A fishing downrigger measures depth by the cable that runs over this wheel. Datum: its axle, z along it; mm.
- Cable 0.8 thick. A 529:1 gear train follows, and one turn of the dial must equal 61.0 m of cable.
- Axle: 5 across; it turns only with the dial. The wheel runs between a boss at z = −5.9 and a gear face at z = 1.4. Cable line at z = −1.8.
- A guide rib curves round the wheel at 19.9 radius; the cable must not slip between them.
- It carries the planet gear on an axis 11.5 from the axle. That gear spans z 1.3 to 7.5, with a bore of 3.65 up to z = 5.1 and 2.65 beyond.
- Both gears may have a 0.5 high moulding stub on the face towards the wheel, outside 7 (axle gear) and 5.5 (planet) diameter.
- Load 147 N; wet, no grease. 12,000 a year.

The dial fixes the diameter: 61.0 m / 529 = 115.3 mm a turn, so the cable's centre must run at 36.7 mm and the groove's floor at 35.9 mm. Acetal holds that size in water and runs dry on the axle. Two slides in the mould form the groove.

The rim is 39.1 mm across, which leaves 0.35 mm to the guide rib, less than half the cable's thickness.

The hub is 6.9 mm long, so 147 N on the 5 mm axle gives 4.3 MPa. The planet's pin is moulded on, 3.5 mm thick and stepped to 2.5 mm, so the gear goes fully home only one way round.

The gears run on two collars, 7 and 5.5 mm across. The web around them is sunk 0.7 mm below the collars' faces, and the gears' moulding stubs pass over it without rubbing. The web itself is 2 mm thick.

The model, in CadQuery:

```python
"""Pulley."""

from math import radians, tan
import cadquery as cq

DRAFT = 0.6
CABLE_D = 0.8
HEAD_HALF = 9.5
HEAD_WALL = 1.8
ROOM_HALF = HEAD_HALF - HEAD_WALL
PULLEY_D, PULLEY_RIM_D, PULLEY_W, PULLEY_Z, PULLEY_WEB = 36.7, 39.1, 5.6, -1.8, 2
BOSS_D, PULLEY_FOOT, PULLEY_TOP = 9, -5.7, 1.2
PULLEY_DISH, HUB_COLLAR_D, ARBOR_COLLAR_D = 0.5, 7, 5.5  # the gears run on two collars, and their gates pass over the sunk web
JOURNAL_D = 5
JOURNAL_PLAY = 0.15
CENTRES, ARBOR_D, GEAR_Z, GEAR_GAP = 11.5, 3.5, 4.6, 0.5  # GEAR_Z parts the two meshes
ARBOR_TIP_D = 2.5  # arbor and bore are stepped, so that the intermediate gear goes on one way only


def lean(height, angle=DRAFT):
    return height * tan(radians(angle))


rim, root, z0, z1 = PULLEY_RIM_D / 2, (PULLEY_D - CABLE_D) / 2, PULLEY_Z - PULLEY_W / 2, PULLEY_Z + PULLEY_W / 2
web = z1 - PULLEY_DISH
bore = (JOURNAL_D + JOURNAL_PLAY) / 2

# wheel, hub collar and drafted boss, around the bore
pulley = (
    cq.Workplane("XZ")
    .polyline([
        (bore, PULLEY_TOP), (HUB_COLLAR_D / 2, PULLEY_TOP), (HUB_COLLAR_D / 2, web),
        (root - 1 - PULLEY_DISH, web), (root - 1, z1), (rim, z1), (rim, z1 - 1),
        (root, PULLEY_Z + CABLE_D / 2), (root, PULLEY_Z - CABLE_D / 2),
        (rim, z0 + 1), (rim, z0), (root - PULLEY_WEB + 0.2, z0), (root - PULLEY_WEB, web - PULLEY_WEB),
        (BOSS_D / 2 - lean(PULLEY_WEB), web - PULLEY_WEB),
        (BOSS_D / 2 - lean(web - PULLEY_FOOT), PULLEY_FOOT), (bore, PULLEY_FOOT),
    ])
    .close()
    .revolve(360, (0, 0), (0, 1))
)

# stepped arbor on its collar
arbor = (
    cq.Workplane("XY", origin=(CENTRES, 0, web))
    .circle(ARBOR_COLLAR_D / 2).extrude(PULLEY_TOP - web)
    .faces(">Z").workplane()
    .circle(ARBOR_D / 2).extrude(GEAR_Z - PULLEY_TOP)
    .faces(">Z").workplane()
    .circle(ARBOR_TIP_D / 2).extrude(ROOM_HALF - GEAR_GAP - GEAR_Z)
)

result = pulley.union(arbor)
```
